Each ankle of an exoskeleton is moved by push rods with a bought spherical eye at either end. The eyes' centres are 147 mm apart. An eye's shank ends 36 mm from its centre and has an M8 thread 15 mm deep. The fitter must be able to turn each eye to line up with its own pivot and then lock it there. The load alternates between 1.4 kN of push and pull at every step. The rods hang in the open beside the heel, where floors are wet-mopped. Needed: 200 a year.

Wet floors and an exposed place call for stainless steel. Grade 303 cuts freely, and 10 mm bright bar needs no turning on its outside.

The bar is left full for 59 mm. Each end has a 21 mm long M8 stub, which enters its eye by 13 mm. Between the eye and the full bar 8 mm stays free, room for a thin 4 mm jam nut that locks the eye at any angle. Two flats, 8 mm apart and 14 mm long, are milled in the middle, so a spanner can hold the rod meanwhile.

The thinnest place is the thread relief, 6.4 mm across: 1.4 kN gives 44 MPa. Even a rod that thin over all 147 mm would buckle only at about 7 kN, so the full bar has plenty in hand.

The part in CadQuery (millimetres):

```python
"""Rod. Origin at the upper pivot. A spanner holds its flats while the jam nuts are tightened."""

import cadquery as cq

LEAD_IN = 0.5
ROD_LENGTH = 147
ROD_END = 36
ROD_NECK, ROD_STUB, ROD_RELIEF, ROD_FLATS = 8, 21, (6.4, 2.5), (8, 14)     # a jam nut locks each eye at any angle

top, bottom, (neck, relief), (flats, width) = -ROD_END - ROD_NECK, ROD_END + ROD_NECK - ROD_LENGTH, ROD_RELIEF, ROD_FLATS

rod = (
    cq.Workplane("XY", origin=(0, 0, bottom))
    .circle(10 / 2)
    .extrude(top - bottom)
    .edges("%CIRCLE")
    .chamfer(LEAD_IN)
)
for end in (">Z", "<Z"):
    rod = (
        rod.faces(end).workplane(origin=(0, 0, 0))
        .circle(neck / 2)
        .extrude(relief)
        .faces(end).workplane(origin=(0, 0, 0))
        .circle(8 / 2)
        .extrude(ROD_STUB - relief)
        .faces(end).edges()
        .chamfer(0.8)
    )

spanner = (
    cq.Workplane("XY", origin=(0, 0, -ROD_LENGTH / 2))
    .pushPoints([(0, -flats / 2 - 1), (0, flats / 2 + 1)])
    .box(12, 2, width)
)

result = rod.cut(spanner)
```
